A picking roller hangs from this shaft below two small ball bearings. Heights count from the lower bearing's underside. The bearings are 4 × 9 × 4 mm, at 0 to 4 and 10 to 14 mm, with a spacer between their inner rings; an inner ring is 5.6 mm across outside and the outer ring starts at 5.9 mm. A gear with a 4.04 mm D bore, flat 1.53 mm from the axis, sits on top from 14 to 19.5 mm. Just below the bearings the shaft passes a 7.4 mm bore. The plastic roller has room for it down to -23 mm and is held by an M3 screw from below. In a jam the gear gives 0.48 N m while 24 N pulls sideways at -36 mm. Rings and gear must slide on by hand. Four a year.

The bearing bore fixes the critical section. 24 N at 38 mm from the lower bearing's middle is 912 N mm; a 4 mm journal has 6.2 mm³, so it bends at 147 MPa and twists at 39 MPa, with a sharp shoulder close by. I therefore turn the shaft from tempered 42CrMo4 and blacken it.

The journal is 3.985 mm, a slip fit for rings and gear. Below it the body grows to 6.35 mm, which passes the 7.4 mm bore. At that size it would rub on the outer ring, so the last 1.5 mm under the bearing is turned to 5.4 mm and touches only the inner ring.

Two flats carry the torque: one for the gear, and one 19 mm long and 0.8 mm deep on the body, which spreads the load in the plastic roller. Both face the same way, so they are milled in one set-up. An E-clip groove above the gear holds the stack, and the lower end is tapped M3, 8 mm deep.

CAD program (CadQuery, mm):

```python
"""Roller shaft. Origin on the axis, 11 above the lower bearing's underside, so the brief's heights are z + 11; both flats face +x."""

import cadquery as cq

M3 = 3
M3_CORE = 2.5
LEAD_IN = 0.3
BEARING_BORE = 4
BEARING_W = 4
JOURNAL = 3.985
POST_THREAD = 8
POST_DRILL = 10
HOUSING_Z = (-12, 3)
SLEEVE_L = 6
SHAFT_SHOULDER = HOUSING_Z[1] - 2 * BEARING_W - SLEEVE_L
SHAFT_D, SHAFT_NECK, NECK_L, SHAFT_Z, SHAFT_FLAT, DRIVE_FLAT, SHAFT_DRIVE = 6.35, 5.4, 1.5, (-34, 10.5), 0.5, 0.8, -15
CLIP_Z, CLIP_D, CLIP_GROOVE = 8.6, 3.2, 0.65  # DIN 6799


def tapped_end(z, way, thread=POST_THREAD, drilled=POST_DRILL):
    """Profile points of a blind M3 hole from the drill's point out to the end face at z; way points out of that face."""
    return [
        (0, z - way * (drilled + 0.75)),
        (M3_CORE / 2, z - way * drilled),
        (M3_CORE / 2, z - way * thread),
        (M3 / 2, z - way * thread),
        (M3 / 2, z),
    ]


low, high = SHAFT_Z
r, journal, neck = SHAFT_D / 2, JOURNAL / 2, SHAFT_SHOULDER - NECK_L

profile = tapped_end(low, -1) + [
    (r - LEAD_IN, low),
    (r, low + LEAD_IN),
    (r, neck),
    (SHAFT_NECK / 2, neck),
    (SHAFT_NECK / 2, SHAFT_SHOULDER),
    (journal, SHAFT_SHOULDER),
    (journal, CLIP_Z),
    (CLIP_D / 2, CLIP_Z),
    (CLIP_D / 2, CLIP_Z + CLIP_GROOVE),
    (journal, CLIP_Z + CLIP_GROOVE),
    (journal, high - LEAD_IN),
    (journal - LEAD_IN, high),
    (0, high),
]
shaft = cq.Workplane("XZ").polyline(profile).close().revolve(360, (0, 0, 0), (0, 1, 0))

drive_flat = (
    cq.Workplane("XY")
    .box(SHAFT_D, SHAFT_D, SHAFT_DRIVE - low, centered=(False, True, False))
    .translate((r - DRIVE_FLAT, 0, low))
)
journal_flat = (
    cq.Workplane("XY")
    .box(SHAFT_D, SHAFT_D, high - HOUSING_Z[1], centered=(False, True, False))
    .translate((BEARING_BORE / 2 - SHAFT_FLAT, 0, HOUSING_Z[1]))
)

result = shaft.cut(drive_flat).cut(journal_flat)
```
